Design the fixed axle on which a small gear swings inside a gripper's aluminium housing. It goes in from the front, after the gear.

- Housing, measured back from its front face: a 26.5 mm bore, 30.25 mm deep, then a 10 mm seat to a depth of 36 mm. An M5 screw from behind reaches 9.5 mm forward of the seat's floor and pulls the axle home.
- Gear: 12 mm wide, against the floor of the large bore, with 0.5 mm of end play. Its bronze bush has a 10 mm bore and is 10 mm long.
- The front end may stand out by up to 2 mm.
- The axle must not turn while its screw is tightened.
- Load: 373 N steady across the gear, with much larger blows to and fro at each end of the stroke.

The gear swings 57° in grease, once each way a second. Two axles a gripper make 1,000 a year.

Blows bend the axle in both directions, so it should be held on both sides of the gear. Its tip sits in the 10 mm seat and a 26.46 mm head fills the mouth of the large bore. Between them a 20 mm step clears the bore, so only the head needs a close fit there.

The journal is 9.97 mm across and 18.25 mm long. That puts the shoulder 12.5 mm from the pocket floor and gives the gear its end play.

It is turned from C45, and the journal is induction hardened and ground. The wheel needs a relief at the shoulder, which is also where the axle bends. The relief is therefore a round groove of 1 mm radius, 9.4 mm across at its deepest, and the hardening runs through it.

A 1.6 mm slot across the head takes a screwdriver while the M5 screw is tightened into the tip.

The part in build123d (millimetres):

```python
"""Pinion axle: z = 0 at its tip, on the floor of the 10 mm seat; z points forward, and the housing's front face is at z = 36."""

import math
from collections import namedtuple
from build123d import *

Thread = namedtuple("Thread", "d pitch core mouth clear counterbore", defaults=(None, None))
M5 = Thread(5, 0.8, 4.2, 6, 5.5, 9.5)
DRILL_POINT = 140
DRILL_PAST = 2.5  # pitches of drilled hole under a blind thread
EDGE = 0.5  # chamfer of outer edges and lead-ins
FINE_EDGE = 0.3
FIT = 0.04  # clearance of the head in its bore, taken off the head
RUNNING_FIT = 0.03  # of the ground journal, taken off the journal
PINION_W = 12
PINION_END_PLAY = 0.5
PINION_BUSH_ID = 10
BODY_W = 48
PINION_BORE = 26.5
POCKET_FLOOR_Y = (PINION_W + PINION_END_PLAY) / 2
AXLE_SEAT_Y = 12
HEAD_D, HEAD_PROUD = PINION_BORE - FIT, 0.5
HEAD_H = 6
HEAD_SLOT_W = 1.6
HEAD_SLOT_DEPTH = 2.5
AXLE_L = AXLE_SEAT_Y + BODY_W / 2 + HEAD_PROUD
JOURNAL_D, JOURNAL_L = PINION_BUSH_ID - RUNNING_FIT, AXLE_SEAT_Y + POCKET_FLOOR_Y
AXLE_STEP_D = 20
RELIEF_D, RELIEF_R = PINION_BUSH_ID - 0.6, 1  # round relief at the journal's shoulder, which bends at every stop
RELIEF_Z, RELIEF_RIM_D = JOURNAL_L - RELIEF_R, RELIEF_D + 2 * RELIEF_R  # its deepest place, and where it meets the shoulder
AXLE_THREAD = 11
DOWN = (Align.CENTER, Align.CENTER, Align.MAX)


def tan(degrees):
    return math.tan(math.radians(degrees))


def drilled_depth(thread, depth):
    return round(depth + DRILL_PAST * thread.pitch, 1)


def point_length(d):
    return d / 2 / tan(DRILL_POINT / 2)


def turned(outline):
    """A body of revolution about z, from its (radius, z) outline."""
    with BuildPart() as body:
        with BuildSketch(Plane.XZ):
            Polygon(*outline, align=None)
        revolve(axis=Axis.Z)
    return body.part


def mouth(d, lead):
    """Start of a hole's outline: a 45 degree lead-in on z = 0."""
    return [(0, 0), (d / 2 + lead, 0), (d / 2, -lead)]


def tapped_hole(thread, depth, flat_floor=None):
    """A blind tapped hole, downward from z = 0."""
    floor = flat_floor or drilled_depth(thread, depth)
    point = 0 if flat_floor else point_length(thread.core)
    return turned(mouth(thread.d, (thread.mouth - thread.d) / 2)
                  + [(thread.d / 2, -depth), (thread.core / 2, -depth), (thread.core / 2, -floor), (0, -floor - point)])


r, head = JOURNAL_D / 2, AXLE_L - HEAD_H
with BuildPart() as axle:
    add(turned([(0, 0), (r - EDGE, 0), (r, EDGE), (r, RELIEF_Z), (RELIEF_RIM_D / 2, RELIEF_Z),
                (RELIEF_RIM_D / 2, JOURNAL_L), (AXLE_STEP_D / 2 - FINE_EDGE, JOURNAL_L), (AXLE_STEP_D / 2, JOURNAL_L + FINE_EDGE),
                (AXLE_STEP_D / 2, head), (HEAD_D / 2 - EDGE, head), (HEAD_D / 2, head + EDGE),
                (HEAD_D / 2, AXLE_L - FINE_EDGE), (HEAD_D / 2 - FINE_EDGE, AXLE_L), (0, AXLE_L)]))
    # relief for the grinding wheel, blended into the shoulder
    with BuildSketch(Plane.XZ):
        with Locations((RELIEF_RIM_D / 2, RELIEF_Z)):
            Circle(RELIEF_R)
    revolve(axis=Axis.Z, mode=Mode.SUBTRACT)
    # the slot holds the axle while its screw is tightened
    with Locations((0, 0, AXLE_L)):
        Box(PINION_BORE, HEAD_SLOT_W, HEAD_SLOT_DEPTH, align=DOWN, mode=Mode.SUBTRACT)
    with Locations(Rot(180, 0, 0)):
        add(tapped_hole(M5, AXLE_THREAD), mode=Mode.SUBTRACT)

result = axle.part
```
